This wheel drives the rubber track of a small indoor robot and takes its power from a pinion inside it. 200,000 are needed a year. Datum: the wheel's axis, with z = 0 at its inner face and z outward, mm.

- Fixed steel axle, 3.96 across. A boss ends at z 2.7 and a clip sits at z 8.55.
- Pinion: 12 teeth, module 0.5, 20 degrees, profile shift +0.3, its axis 9 from the wheel's, from z 1.3 to 5.1. The ratio is 4 to 1.
- A fixed drum of radius 12.9 reaches in to z 0.9 and should keep hair out.
- Track: 9.1 wide, centred at z 4.75, running at radius 17.4. Its inner lugs are 2.3 high, 6.6 wide and 2.6 thick at the root, 24 to a turn.
- A flange ring, 1 thick with a bore of 28.48, is joined on at the inner face.
- Stall torque 0.12 N m. Grit gets under the track.

A 4 to 1 ratio from 12 teeth asks for an internal ring of 48. I mould it in one piece with the wheel, in acetal, which runs dry on steel and wears well. At stall each tooth takes 0.12 / 0.012 = 10 N, or about 18 MPa over the pinion's 3.8 mm width with a form factor of 0.3.

The ring's teeth reach in to a radius of 11.7 mm, long enough to stay in mesh when the hub's play is taken up. The bore is 4.07 mm, and the hub runs from z 2.8 to 8.4, which leaves 0.25 mm of end play.

Outside, 24 teeth on a 29 mm drum stand between the track's lugs. The outer flange is part of the wheel. The inner one has to be separate, or the tool couldn't draw the teeth, so a 28.4 mm spigot takes it. Wedge-shaped holes in the flange let grit out of the pockets. The mouth's radius of 13.3 mm leaves 0.4 mm round the drum.

The part in CadQuery (millimetres):

```python
"""Drive wheel."""

import math
import cadquery as cq

DOWN = cq.Vector(0, 0, -1)
DRAFT = 0.7  # on the teeth between the track's lugs
LEAD_IN = 0.3
WHEEL_R = 17.4
WHEEL_TEETH = 24
TRACK_W = 9.5
FLANGE_T, RING_T, DRUM_R, RECESS_R, SPIGOT_R = 1.2, 1.0, 14.5, 12.8, 14.2
MOUTH_R, SHIELD_T, SHIELD_GAP = 13.3, 0.9, 0.4  # the fixed drum reaches SHIELD_T into the wheel's mouth, with SHIELD_GAP round it and past its end, as a labyrinth
MOUTH_DEEP = SHIELD_T + SHIELD_GAP
WEB_AT, WEB_T, HUB_FROM, HUB_TO, HUB_D, HUB_BORE = 5.5, 1.5, 2.8, 8.4, 7, 4.07
GATE_PIP_R, GATE_PIP_D = 8, 1.8  # a wheel is gated on a pip on its web, clear of the track
MODULE, SHIFT, BACKLASH = 0.5, 0.3, 0.1
RING_Z = 48
RING_TIP_R, RING_FILLET = 11.7, 0.3  # the ring's teeth are as long as the pinion allows, which makes up for the hub's play


def tan(degrees):
    return math.tan(math.radians(degrees))


def polar(r, degrees):
    return r * math.cos(math.radians(degrees)), r * math.sin(math.radians(degrees))


def post(tip, d, h, way=DOWN, draft=DRAFT):
    """A drafted boss or core, d across at its tip, that widens over h toward its root."""
    return cq.Workplane(obj=cq.Solid.makeCone(d / 2, d / 2 + h * tan(draft), h, cq.Vector(*tip), way))


def level(z):
    return cq.Workplane("XY", origin=(0, 0, z))


def around(tool, start=0):
    """Copies of a tool about the wheel's axis, one for each tooth."""
    return (
        cq.Workplane("XY")
        .polarArray(0, start, 360, WHEEL_TEETH)
        .eachpoint(lambda loc: tool.val().moved(loc))
    )


def gear_outline(plane, teeth, shift, thinner, tip, root):
    """Involute teeth of 20 degrees, the first one on +x."""
    pitch = MODULE * teeth / 2
    base = pitch * math.cos(math.radians(20))

    def involute(r):
        a = math.acos(min(base / r, 1))
        return math.degrees(math.tan(a) - a)

    def half(r):
        thickness = MODULE * (math.pi / 2 + 2 * shift * tan(20)) - thinner
        return math.degrees(thickness / (2 * pitch)) + involute(pitch) - involute(r)

    step, middle = 360 / teeth, (2 * root + tip) / 3
    outline = plane.moveTo(*polar(root, -half(root)))
    for a in (k * step for k in range(teeth)):
        outline = (
            outline.threePointArc(polar(middle, a - half(middle)), polar(tip, a - half(tip)))
            .lineTo(*polar(tip, a + half(tip)))
            .threePointArc(polar(middle, a + half(middle)), polar(root, a + half(root)))
            .lineTo(*polar(root, a + step - half(root)))
        )
    return outline.close()


def wheel_body():
    flange = TRACK_W - FLANGE_T
    section = (
        cq.Sketch()
        .polygon([
            (HUB_BORE / 2, HUB_FROM + LEAD_IN), (HUB_BORE / 2 + LEAD_IN, HUB_FROM), (HUB_D / 2, HUB_FROM), (HUB_D / 2, WEB_AT), (RECESS_R, WEB_AT),
            (RECESS_R + 0.06, MOUTH_DEEP), (MOUTH_R, MOUTH_DEEP), (MOUTH_R, 0), (SPIGOT_R - LEAD_IN, 0), (SPIGOT_R, LEAD_IN), (SPIGOT_R, RING_T),
            (DRUM_R - 0.1, RING_T), (DRUM_R, flange), (WHEEL_R, flange), (WHEEL_R, TRACK_W), (RECESS_R + 0.3, TRACK_W), (RECESS_R - 0.2, WEB_AT + WEB_T),
            (HUB_D / 2 + 0.1, WEB_AT + WEB_T), (HUB_D / 2, HUB_TO), (HUB_BORE / 2, HUB_TO), (HUB_BORE / 2, HUB_FROM + LEAD_IN),
        ])
        .vertices(cq.selectors.NearestToPointSelector((RECESS_R, WEB_AT, 0)))
        .fillet(RING_FILLET)
    )
    wheel = cq.Workplane("XZ").placeSketch(section).revolve(360, (0, 0, 0), (0, 1, 0))
    tooth = (  # teeth between the track's lugs
        level(flange)
        .polyline([(DRUM_R - 0.4, -1.1), (WHEEL_R - 0.02, -0.6), (WHEEL_R - 0.02, 0.6), (DRUM_R - 0.4, 1.1)])
        .close()
        .extrude(RING_T - flange, taper=DRAFT)
    )
    wedge = (  # wedge holes let grit out of the pockets
        level(flange)
        .polyline([(DRUM_R + 0.2, -0.7), (WHEEL_R - 0.8, -0.45), (WHEEL_R - 0.8, 0.45), (DRUM_R + 0.2, 0.7)])
        .close()
        .extrude(FLANGE_T)
    )
    return (
        wheel.union(around(tooth, 180 / WHEEL_TEETH))
        .cut(around(wedge))
        .union(post((GATE_PIP_R, 0, TRACK_W), GATE_PIP_D, TRACK_W - WEB_AT - WEB_T, draft=3))
    )


def make_drive_wheel():
    depth = WEB_AT - MOUTH_DEEP
    teeth = gear_outline(level(MOUTH_DEEP), RING_Z, SHIFT, -BACKLASH, RECESS_R - 0.03, RING_TIP_R).extrude(depth)
    ring = level(MOUTH_DEEP).circle(RECESS_R + 0.4).extrude(depth).cut(teeth)  # ring gear
    return wheel_body().union(ring)


result = make_drive_wheel()
```
